- Innermost rib of a drone's swept wing: holds the skin to shape and passes its load to two spars.
- Datum: the leading edge in the rib's own plane. Chord 441 mm, greatest thickness about 54 mm. Skin and glue take 0.4 mm each side.
- Main spar, 30 mm tube, centred 122 mm behind the datum; cable conduit, 25 mm, at 172 mm; rear spar, 16 mm, at 211 mm. All three cross at 38° to the rib's normal, sweeping back outboard.
- A separate tail rib starts 282.1 mm behind the datum.
- The whole wing lifts about 300 N at 3 g, shared by four such stations.
- Twenty a year.

Three bores at 38° through a curved, hollow section would take several set-ups on a mill. Sintered PA12 gives them in one piece, and twenty a year would not repay a mould.

The rib is a 1.2 mm web with a 12 mm wide rim, which is the bond face for the skin. It ends at 282 mm, where the tail rib is glued on. Each tube passes through a collar with a 1.2 mm wall and 0.4 mm of play for glue.

The spars lie well inside the section, so their collars alone would load the thin web. A 3 mm bridge on each spar's line runs across to both skins and carries that push and pull directly. An 18 mm hole lightens the web near the nose. The surface stays bare for the glue.

The model, in FreeCAD:

```python
"""Root rib.

The wing's middle plane is x = 0 and the body's is y = 0; y runs outboard and z forward.
The brief's datum, the leading edge in the rib's plane, is at y = 135, z = 1141.7.
"""

from math import cos, hypot, radians, sin, tan
import FreeCAD as App
import Part
from FreeCAD import Vector

ARM_Y = 1000
BOND = 0.1  # glue line
PRINT_FIT = 0.4
SKIN = 0.3
LE_Z, LE_SWEEP, TE_Z, TE_SWEEP = 1255, 40, 785, 32  # where each edge would meet the body's middle plane, and its sweep
WING_SLOPES = (22, 9, 1.2, -3.9, -9.3)  # of the skin's five panels, from the nose back
WING_ROWS = {90: (30, 76, 155), 945: (27, 54, 98)}  # span station: where the first three panels end behind the leading edge
WING_RADII = (10.5, 75, 100, 350, 420)  # nose and the rolls between the panels
TE_HALF = 1
TE_LAP = 10
SPAR_Z, SPAR_SWEEP, SPAR_GAP, CONDUIT_GAP = 1125, 38, 70, 39
MAIN_D = 30
REAR_D = 16
WING_RIBS, RIB_WIDE, RIB_LONG = (135, 385, 635, 865), 12, 282
CONDUIT_D = 25
WALL = 1.2
SPINE_Y = -27
SPAR_WAY = Vector(0, cos(radians(SPAR_SWEEP)), -sin(radians(SPAR_SWEEP)))
SPAR_LONG = (ARM_Y + SPINE_Y) / SPAR_WAY.y  # from the body's middle plane to the upright tube in the nacelle at the wing's tip
REAR_Z, CONDUIT_Z = (SPAR_Z - gap / SPAR_WAY.y for gap in (SPAR_GAP, CONDUIT_GAP))


def spar_axis(z):
    """A place on the body's middle plane, with its z along the spars."""
    return App.Placement(Vector(0, 0, z), App.Rotation(Vector(1, 0, 0), -90 - SPAR_SWEEP))


def rod(axis, d):
    """A round bar as long as the spars, along a place's z."""
    bar = Part.makeCylinder(d / 2, SPAR_LONG)
    bar.Placement = axis
    return bar


def block(x, y, z):
    """A box between two values on each axis."""
    return Part.makeBox(x[1] - x[0], y[1] - y[0], z[1] - z[0], Vector(x[0], y[0], z[0]))


UNDER_SKIN = SKIN + BOND


def leading_edge(y):
    return LE_Z - y * tan(radians(LE_SWEEP))


def trailing_edge(y):
    return TE_Z - y * tan(radians(TE_SWEEP))


def wing_corners(inset):
    """The faceted section at root and tip, before its edges are rolled: (half thickness, y, z) from nose to tail."""
    slopes, rows = [tan(radians(a)) for a in WING_SLOPES], []
    for y, ends in WING_ROWS.items():
        across = slopes[0] / cos(radians(LE_SWEEP))
        heights = [WING_RADII[0] * (hypot(1, across) - across)]  # each panel: half thickness = height + slope x depth
        for k, depth in enumerate(ends):
            heights.append(heights[-1] + (slopes[k] - slopes[k + 1]) * depth)
        rows.append((y, heights + [TE_HALF - slopes[-1] * (leading_edge(y) - trailing_edge(y))]))
    (y0, root), (y1, tip) = rows
    shifts = [inset * hypot(1, m, (b - a) / (y1 - y0) - m * tan(radians(LE_SWEEP))) for m, a, b in zip(slopes, root, tip)]
    sections = []
    for y, heights in rows:
        lines = [(0, 0), *((m, h - shift) for m, h, shift in zip(slopes, heights, shifts)), (0, 0)]
        depths = [((h1 - h0) / (m0 - m1), m0, h0) for (m0, h0), (m1, h1) in zip(lines, lines[1:])]
        sections.append([(h + m * depth, y, leading_edge(y) - depth) for depth, m, h in depths])
    return sections


def wing_form(inset):
    """The solid wing, so far under its outer face."""
    root, tip = ([Vector(*p) for p in half + [(-x, y, z) for x, y, z in half[-2:0:-1]]] for half in wing_corners(inset))
    form = block((-100, 100), (root[0].y, tip[0].y), (0, 1300))
    for k in range(len(root)):  # each panel trims away all that lies outside it
        outward = (root[k] - root[k - 1]).cross(tip[k] - root[k])
        outside = Part.makeBox(4000, 4000, 4000, Vector(-2000, -2000, 0))
        outside.Placement = App.Placement((root[k] + tip[k - 1]) * 0.5, App.Rotation(Vector(0, 0, 1), outward))
        form = form.cut(outside)
    form = form.Solids[0]
    for k, radius in enumerate(WING_RADII):
        edges = []
        for j in sorted({k, -k}):
            middle = Part.Vertex((root[j] + tip[j]) * 0.5)
            edges.append(min(form.Edges, key=lambda e: e.distToShape(middle)[0]))
        form = form.makeFillet(radius - inset, edges).Solids[0]
    return form


y = WING_RIBS[0]
first = -2
last = RIB_LONG

top, bottom = leading_edge(y) - first, max(leading_edge(y) - last, trailing_edge(y) + (TE_LAP + BOND) / cos(radians(TE_SWEEP)))
bores = [(spar_axis(z), d + PRINT_FIT) for z, d in ((SPAR_Z, MAIN_D), (REAR_Z, REAR_D), (CONDUIT_Z, CONDUIT_D))]

pocket = wing_form(UNDER_SKIN + WALL)
pocket = pocket.common(block((-40, 40), (y + WALL, y + RIB_WIDE + 1), (bottom + WALL, top - WALL)))
for axis, d in bores:
    pocket = pocket.cut(rod(axis, d + 2 * WALL))
for axis, _ in bores[:2]:  # bridges pass the spars' push and pull to the skin
    bridge = Part.makeBox(80, 3, SPAR_LONG, Vector(-40, -1.5, 0))
    pocket = pocket.cut(bridge.transformed(axis.toMatrix()))

rib = wing_form(UNDER_SKIN).common(block((-40, 40), (y, y + RIB_WIDE), (bottom, top)))
rib = rib.cut(pocket)
for axis, d in bores:
    rib = rib.cut(rod(axis, d))
rib = rib.cut(Part.makeCylinder(18 / 2, 3, Vector(0, y - 1, leading_edge(y) - 34), Vector(0, 1, 0)))

result = rib.removeSplitter()
Part.show(result)
```
